- One sheet of the stator core of a six-pole servo motor. The finished stack is 24 mm long; 1,440,000 sheets a year.
- All sizes are from the motor axis.
- Inside turns a magnet rotor of 32 mm diameter, at up to 6000 rpm (300 Hz). It needs 0.5 mm of gap all round.
- Outside is an aluminium housing bored 55 mm, ±0.0095. The stack must stay gripped in it up to 120 °C, with no key or pin.
- Nine coils, one to a tooth, have 110 turns each of wire 0.375 mm over the enamel. A needle lays them through the slot mouths.
- Estimated peak flux per tooth: 0.22 mWb.
- Plastic insulators on both ends locate by three 1.4 mm pegs, 25.4 mm from the axis, behind the teeth.

Flux sets the iron. A tooth 5.6 mm wide carries 0.22 mWb / (5.6 x 24 mm²) = 1.6 T. The yoke narrows to 3.4 mm behind the slots' corners and carries 0.58 of that flux, also at 1.6 T.

What remains is about 55 mm² of slot. Two coil sides take 220 x 0.375² = 31 mm², leaving room for insulation and needle. The mouth is 2.4 mm wide.

M400-50A at 0.5 mm needs 48 sheets a stack; 0.35 mm would lose less at 300 Hz but needs 69. The quantity pays for a progressive carbide die, which also holds the outside to ±0.015 mm.

That outside is 55.09 mm. The loosest pair keeps 0.0655 mm of interference, which aluminium's greater expansion uses up only at 124 °C.

Three peg holes would do, but I punch one of 1.5 mm behind every tooth. All nine teeth then have the same iron, and the stack can be turned as it is built.

CAD program (build123d, mm):

```python
"""Stator lamination. All nine teeth are alike, so that each phase has the same iron and the stack can be turned as it is built."""

import math
from build123d import *

TEETH = 9
SHEET = 0.5
STATOR_D, STATOR_BORE, SHRINK_FIT = 55, 33, 0.09  # the loosest pair grips up to 124 C
TOOTH_W, SLOT_OPENING, SLOT_R = 5.6, 2.4, 0.7
SLOT_BACK, SLOT_SHOULDER, SLOT_LIP = 23.7, 18.3, 17.3  # from the axis
HALF_PITCH = 180 / TEETH
PEG_R = 25.4
PEG_HOLE = 1.5


def lean(depth, angle):
    """What a draft of that angle comes to over a depth."""
    return depth * math.tan(math.radians(angle))


def outline(corners, plane=Plane.XY):
    """A flat face through corners (u, v), or (u, v, radius) where they are rounded."""
    if sum(a[0] * b[1] - a[1] * b[0] for a, b in zip(corners, corners[1:] + corners[:1])) < 0:
        corners = corners[::-1]  # anticlockwise, so that it faces the way its plane does
    with BuildSketch(mode=Mode.PRIVATE) as flat:
        Polygon(*[c[:2] for c in corners], align=None)
        for u, v, radius in (c for c in corners if len(c) == 3):
            fillet(flat.vertices().sort_by_distance((u, v, 0))[0], radius)
    return plane * flat.face()


def flank(u):
    """Half the slot's width at u from the axis; the slot lies along +x."""
    return lean(u, HALF_PITCH) - TOOTH_W / 2 / math.cos(math.radians(HALF_PITCH))


def slot_corners(start=STATOR_BORE / 2 - 1):
    half = [(start, SLOT_OPENING / 2), (SLOT_LIP, SLOT_OPENING / 2), (SLOT_SHOULDER, flank(SLOT_SHOULDER), SLOT_R),
            (SLOT_BACK, flank(SLOT_BACK), SLOT_R)]
    return [(u, -v, *r) for u, v, *r in half] + half[::-1]


def toothed_ring(outer, inner):
    """The stator's section, with a tooth along +x."""
    with BuildSketch(mode=Mode.PRIVATE) as ring:
        Circle(outer)
        Circle(inner, mode=Mode.SUBTRACT)
        slot = outline(slot_corners())
        with PolarLocations(0, TEETH, HALF_PITCH):
            add(slot, mode=Mode.SUBTRACT)
    return ring.sketch


with BuildPart() as lamination:
    with BuildSketch():
        add(toothed_ring((STATOR_D + SHRINK_FIT) / 2, STATOR_BORE / 2))
        with PolarLocations(PEG_R, TEETH):
            Circle(PEG_HOLE / 2, mode=Mode.SUBTRACT)
    extrude(amount=SHEET)

result = lamination.part
```
